- 200 a year, for the left front and right rear corners of a small indoor rover.
- It hangs from a servo's horn, holds the wheel's gear motor, and turns 60 degrees each way.
- Datum: the wheel's centre, on the vertical steering axis.
- Horn: six arms of 16 radius, 5 wide, round a disc 13 across, all 2.5 thick, upper face at z = 43; hub 9 across, standing up from the arms; tapped M2 holes on a 10 radius.
- Servo's carrier: underside at z = 46.
- Wheel: 65 across, 25 wide. Its hub, 14 across, reaches 17.6 inboard of the wheel's centre.
- Motor: gearbox 22.5 wide, 18.8 thick, beginning 18 inboard of the wheel's centre. It reaches 26 behind the shaft, where a narrower round neck follows, and 52.3 in all, with the rotor's tip. Two M3 through holes, 17.5 apart, 20.5 from the shaft. A peg 4 across stands 2 out of the inboard face, 11 behind the shaft.
- The motor must not meet a 30 mm step before the wheel does, in either direction.
- Load: 40 N upward at the wheel.

Everything has to pass between the wheel's top at 32.5 mm and the carrier at 46 mm. The plate is 4 mm thick with its top at 45 mm. The horn's arms lie in a recess 2 mm deep in its underside, and the hub comes up through it. Four M2 screws, sunk flush into the plate's top, hold the horn.

A level motor would strike a 30 mm step before the wheel, and an upright one would hit the plate. The fork therefore slants at 39 degrees, with the can upward. The motor slides in lengthwise until the gearbox's shoulder meets gussets that only its round neck can pass. Two M3 bolts cross the cheeks into trapped nuts.

The knock acts on the steering axis, while the motor sits inboard, so the plate bends. Counting only its full thickness beside the recess, 40 x 12 / 72 = 7 MPa. PETG carries that. The bracket prints on its flat plate, with fork and recess upward.

The part in build123d (millimetres):

```python
"""Steering bracket A. Left front and right rear. About the wheel's centre: the motor's can points to +x, and +y is inboard."""

import math
from build123d import *

WHEEL_D = 65
AXLE_Z = WHEEL_D / 2
SEAT_Z = 88.5  # the servos' ears, above the floor like AXLE_Z
MOTOR_SLANT = 39  # degrees
M2_CLEAR = 2.4
M3_CLEAR = 3.4
M2_SINK = 4.48
M3_NUT_AF = 5.5
PUSH_PLAY, PRINT_PLAY = 0.2, 0.3
LEAD_IN, MOUTH = 0.4, 0.6  # chamfers on bores and windows, and on sockets, slots and forks
PLATE_L, PLATE_T, PLATE_TOP, PLATE_OUT, PLATE_CHAMFER = 39, 4, 45, 10.5, 1.2
FORK_BACK, INNER_CHEEK, OUTER_CHEEK = 18, 3.7, 3
FORK_STOP, FORK_STOP_PLAY = 4.5, 0.1  # gussets on which the gearbox's shoulder stops
EAR_FROM, EAR_TO, NECK_BLEND = 15.5, 26, 8  # along the motor
EAR_SIDE = 13
BOLT_SEAT_D, BOLT_SEAT, NUT_SEAT = 6.1, 1.6, 1.6
MOTOR_W = 22.5
MOTOR_T = 18.8
MOTOR_BACK = 26
MOTOR_NECK = 37
MOTOR_HOLES = [(-20.5, y) for y in (-8.75, 8.75)]
MOTOR_IN = 18  # from the wheel's centre plane to the gearbox
HORN_ARMS = 6
HORN_R = 16
HORN_ARM_W = 5
HORN_HUB_D = 9
HORN_Z = -13  # the arms' upper face, from the servos' ears
HORN_SCREW_R, HORN_SCREW_ANGLES = 10, (0, 60, 120, 180)


def polar(radius, degrees):
    return radius * math.cos(math.radians(degrees)), radius * math.sin(math.radians(degrees))


def turned(x, y, degrees):
    """The point x, y of a frame that is turned by degrees."""
    c, s = polar(1, degrees)
    return x * c - y * s, x * s + y * c


def upright(y):
    """A sketch plane with x and z, that extrudes toward -y."""
    return Plane.XZ.offset(-y)


def facing(origin, z, x=None):
    return Plane(origin, x_dir=x, z_dir=z).location


FORK_IN = MOTOR_IN + MOTOR_T + INNER_CHEEK  # the bracket's inner face, from the steering axis
FORK_OUT = MOTOR_IN - PUSH_PLAY - OUTER_CHEEK
HORN_UNDER_PLATE = AXLE_Z + PLATE_TOP - SEAT_Z - HORN_Z


def horn_outline(play=0):
    with BuildSketch() as star:
        Circle(HORN_HUB_D / 2 + 2 + play)
        for k in range(HORN_ARMS // 2):
            SlotOverall(2 * (HORN_R + play), HORN_ARM_W + 2 * play, rotation=k * 360 / HORN_ARMS)
    return star.sketch


under, pocket, gap = PLATE_TOP - PLATE_T, MOTOR_W / 2 + PUSH_PLAY, MOTOR_T + PUSH_PLAY
ear, (run, rise) = turned(EAR_TO, -EAR_SIDE, MOTOR_SLANT), polar(1, MOTOR_SLANT)
section = Plane((0, FORK_IN - INNER_CHEEK - gap / 2, 0), x_dir=(-rise, 0, run), z_dir=(run, 0, rise))  # across the motor
with BuildPart() as bracket:
    with BuildSketch(upright(FORK_IN)) as side:
        neck = (FORK_BACK, ear[1] + (ear[0] - FORK_BACK) * run / rise)
        Polygon((-PLATE_L / 2, under), turned(EAR_FROM, -EAR_SIDE, MOTOR_SLANT), ear, neck, (FORK_BACK, under - PLATE_CHAMFER), (PLATE_L / 2, under), align=None)
        fillet(side.vertices().sort_by_distance((*neck, 0))[0], NECK_BLEND)
    extrude(amount=FORK_IN - FORK_OUT)
    with BuildSketch(section) as fork:  # the fork's gap
        with Locations((pocket, 0)):
            Rectangle(3 * pocket, gap, align=(Align.MAX, Align.CENTER))
    extrude(amount=MOTOR_BACK + FORK_STOP_PLAY, mode=Mode.SUBTRACT)
    with BuildSketch(section) as throat:  # only the round neck passes the stops
        add(fork.sketch_local)
        chamfer(throat.vertices().group_by(Axis.X)[-1], FORK_STOP)
    extrude(amount=MOTOR_NECK, mode=Mode.SUBTRACT)
    front = bracket.faces().filter_by(GeomType.PLANE).filter_by(lambda f: f.normal_at().X < 0 and f.normal_at().Z < 0).sort_by(SortBy.AREA)[-1]
    chamfer([e for e in front.edges() if abs(abs(e.center().Y - section.origin.Y) - gap / 2) < 0.01], MOUTH)
    with BuildSketch(upright(FORK_IN)) as plate:
        with Locations((0, PLATE_TOP - PLATE_T / 2)):
            Rectangle(PLATE_L, PLATE_T)
        chamfer(plate.vertices().group_by(Axis.Y)[-1], PLATE_CHAMFER)
    extrude(amount=FORK_IN + PLATE_OUT)
    bolts = [turned(-x, y, MOTOR_SLANT) for x, y in MOTOR_HOLES]
    with Locations(*[facing((x, FORK_IN, z), (0, 1, 0)) for x, z in bolts]):
        CounterBoreHole(M3_CLEAR / 2, BOLT_SEAT_D / 2, BOLT_SEAT, FORK_IN)
    with BuildSketch(upright(FORK_OUT + NUT_SEAT)):
        with Locations(*bolts):
            RegularPolygon((M3_NUT_AF + PRINT_PLAY) / 2, 6, major_radius=False, rotation=MOTOR_SLANT)
    extrude(amount=NUT_SEAT, mode=Mode.SUBTRACT)

    # The horn's arms lie in a recess under the plate, and its hub comes up through it
    extrude(Plane.XY.offset(under) * horn_outline(PRINT_PLAY / 2), amount=PLATE_T - HORN_UNDER_PLATE, mode=Mode.SUBTRACT)
    with Locations((0, 0, PLATE_TOP)):
        CounterSinkHole((HORN_HUB_D + PRINT_PLAY) / 2, HORN_HUB_D / 2 + LEAD_IN, PLATE_T, 90)
        with Locations(*[polar(HORN_SCREW_R, a) for a in HORN_SCREW_ANGLES]):
            CounterSinkHole(M2_CLEAR / 2, M2_SINK / 2, PLATE_T, 90)

result = bracket.part
```
